Between the body and the raised deck of a laser-guided carrier, the electronics need an upright wall round them that stops splashes and stays out of the scanners' view; this part is one side of it, and 400 a year cover both sides. With the centre of the steel top plate's upper face as datum, x sideways and y lengthwise, M4 threads lie 15.5 mm up in faces at x 174, y −18 (facing sideways) and at x 155.7, y ±260.4 (facing outwards, 35 degrees from x). Scanners of 44 mm diameter stand at x 176, y 298 and diagonally opposite, a body cover with a 358 × 590 mm opening must lift off over the wall and its screws, a gutter crosses 36 mm up, and at the −y end the mast's two arms cross 33 mm up, at x ±37.5. Warm air has to escape above it.

The threaded faces set the inside of the wall, and the cover's opening limits its outside. A 2 mm strip fits between them: it measures 176 mm from the middle to its side and 292 mm to its ends, which leaves 3 mm for the cover to pass. At the screws 0.8 mm is left, with M4 button heads (ISO 7380) 2.2 mm high; a cap head, 4 mm high, would catch the cover. Its corners are cut off at 35 degrees, so the wall stays 14 mm from the scanners.

At 31 mm high it stands on the plate, passes 5 mm under the gutter and 2 mm under the mast's arms, and leaves the space above open for warm air.

The strip is laser-cut flat, and four corners are rolled to R30. Its three holes are at mid-height, so the same piece turned over fits the other side. They are 5 mm for M4 screws, which lets the halves be set to an even gap; each stops 0.25 mm short of the middle.

The part in FreeCAD (millimetres):

```python
"""Neck half. z = 0 is its mid-height, 15.5 above the top plate's upper face."""

import math
import FreeCAD as App
import Part
from FreeCAD import Vector

CUT_ANGLE = 35  # the corners are cut off at this angle to the sides
NECK_PLAN = (176, 292, 57, 30)  # half width, half length, length of the corner cut, radius at its two ends
COVER_HOLE = 5  # for M4, so that a cover can be set to even gaps
NECK_T = 2
NECK_H = 31
CLIP_U = 23
SIDE_POSTS = [(154, -18), (-154, -18)]


def on_corner(end, u):
    """A place on a corner's flat, and the direction out of it."""
    w, length, cut, r = NECK_PLAN
    a = math.radians(CUT_ANGLE)
    x = w - r + r * math.cos(a) - u * math.sin(a)
    y = length - cut - r * math.tan(a / 2) + r * math.sin(a) + u * math.cos(a)
    return Vector(x, end * y, 0), Vector(math.cos(a), end * math.sin(a), 0)


NECK_SCREWS = [on_corner(end, CLIP_U) for end in (-1, 1)]
NECK_SCREWS += [(Vector(NECK_PLAN[0], SIDE_POSTS[0][1], 0), Vector(1, 0, 0))]


def half_plan(inset):
    """The outline's half from x = 0.25 on, as a solid of the neck's height."""
    w, length, cut, r = NECK_PLAN
    a = math.radians(CUT_ANGLE)
    w, length, cut, r = w - inset, length - inset, cut - inset * (1 - math.tan(a / 2)), r - inset
    quarter = [(w, length - cut), (w - cut * math.tan(a), length), (0.25, length)]
    points = [Vector(x, -y, -NECK_H / 2) for x, y in quarter[::-1]]
    points += [Vector(x, y, -NECK_H / 2) for x, y in quarter]
    block = Part.Face(Part.makePolygon(points + points[:1])).extrude(Vector(0, 0, NECK_H))
    corners = [e for e in block.Edges if abs(e.CenterOfMass.z) < 1 and e.CenterOfMass.x > 1]
    return block.makeFillet(r, corners)


neck = half_plan(0).cut(half_plan(NECK_T))
for place, out in NECK_SCREWS:
    neck = neck.cut(Part.makeCylinder(COVER_HOLE / 2, 4, place + out, -out))

result = neck
Part.show(result)
```
